This is the piece that a finger and thumb push to throw a transfer switch by hand, with up to 27 N at 24 mm from the handle's pivot. It goes on the handle's stem after the front cap is fitted: the stem is 3.6 mm thick and 9.2 mm wide, ends 25.5 mm from the pivot, has a 2.1 mm cross hole at 23.7 mm, and comes out through a cap slot 9.7 mm wide and 22 mm high. The handle swings 16° each way to its stops over a curved cap face that lies 20 mm in front of the pivot at the middle and 19.2 mm at 10 mm above or below it, nothing may reach more than 38 mm in front of the pivot, and the yearly need is 100,000 for indoor boxes.

A useful finger grip is wider than the 9.7 mm slot, so it has to be a separate piece that goes on after the cap. I mould it in flame-retardant PA6, which is tough and insulates the hand.

It is 16 mm long, and about 8.6 mm thick at the foot, tapering to 1.8 mm at the tip. The foot starts 21.4 mm from the pivot, so its corner still clears the cap by about 0.2 mm at the 16° stops. Five small grooves on each flank give the finger hold.

A pocket 3.75 x 9.35 mm and 4.2 mm deep takes the stem, so the push goes through its walls and a 2 mm tubular rivet only keeps the grip on. The rivet's rims sit in recesses 2.2 mm deep, clear of the fingers, with 1.1 mm of plastic left under each.

Flanks and grooves run lengthwise, so the mould parts across the middle. One slide forms the pocket.

The part in CadQuery (millimetres):

```python
"""Grip."""

import math

import cadquery as cq

DRAFT = 0.5
DRUM = (-18.5, -9.3)
STEM, GRIP_L, GRIP_W, GRIP_FOOT, GRIP_TIP, GRIP_PIN, GRIP_RECESS = 3.6, 16, 8.6, 21.4, 27.2, 23.7, 2.2


def grip_pocket():
    length = 30
    spread = 2 * length * math.tan(math.radians(DRAFT))
    return (
        cq.Workplane("YZ", origin=(GRIP_PIN + 1.9 - length, 0, 0))
        .rect(STEM + 0.15 + spread, DRUM[1] - DRUM[0] + 0.15 + spread)
        .extrude(length, taper=DRAFT)
    )


flank = cq.Edge.makeThreePointArc(
    cq.Vector(GRIP_FOOT, GRIP_W / 2, 0),
    cq.Vector(GRIP_FOOT + 3.7, 3.3, 0),
    cq.Vector(GRIP_TIP, 0.9, 0),
)
notches = [(p.x, way * p.y) for p in flank.positions([0.2, 0.38, 0.56, 0.74, 0.92]) for way in (1, -1)]
notch_end = 0.7 / 2 + GRIP_L / 2 * math.tan(math.radians(DRAFT))

# Upper half, narrowing from the middle to the end
half = (
    cq.Workplane("XY")
    .moveTo(GRIP_FOOT, -GRIP_W / 2)
    .threePointArc((GRIP_FOOT + 3.7, -3.3), (GRIP_TIP, -0.9))
    .lineTo(GRIP_TIP, 0.9)
    .threePointArc((GRIP_FOOT + 3.7, 3.3), (GRIP_FOOT, GRIP_W / 2))
    .close()
    .extrude(GRIP_L / 2, taper=DRAFT)
)
half = half.cut(
    cq.Workplane("XY", origin=(0, 0, GRIP_L / 2))
    .pushPoints(notches)
    .circle(notch_end)
    .extrude(-GRIP_L / 2, taper=DRAFT)
)
half = half.cut(
    cq.Workplane("XY", origin=(GRIP_PIN, 0, GRIP_L / 2))
    .circle(3.6 / 2)
    .extrude(-GRIP_RECESS, taper=DRAFT)
)

# Both halves, with the pin bore and the pocket for the stem
grip = (
    half.mirror("XY", union=True)
    .cut(cq.Workplane("XY", origin=(GRIP_PIN, 0, 0)).circle(2.15 / 2).extrude(GRIP_L / 2, both=True))
    .cut(grip_pocket())
)

result = grip
```
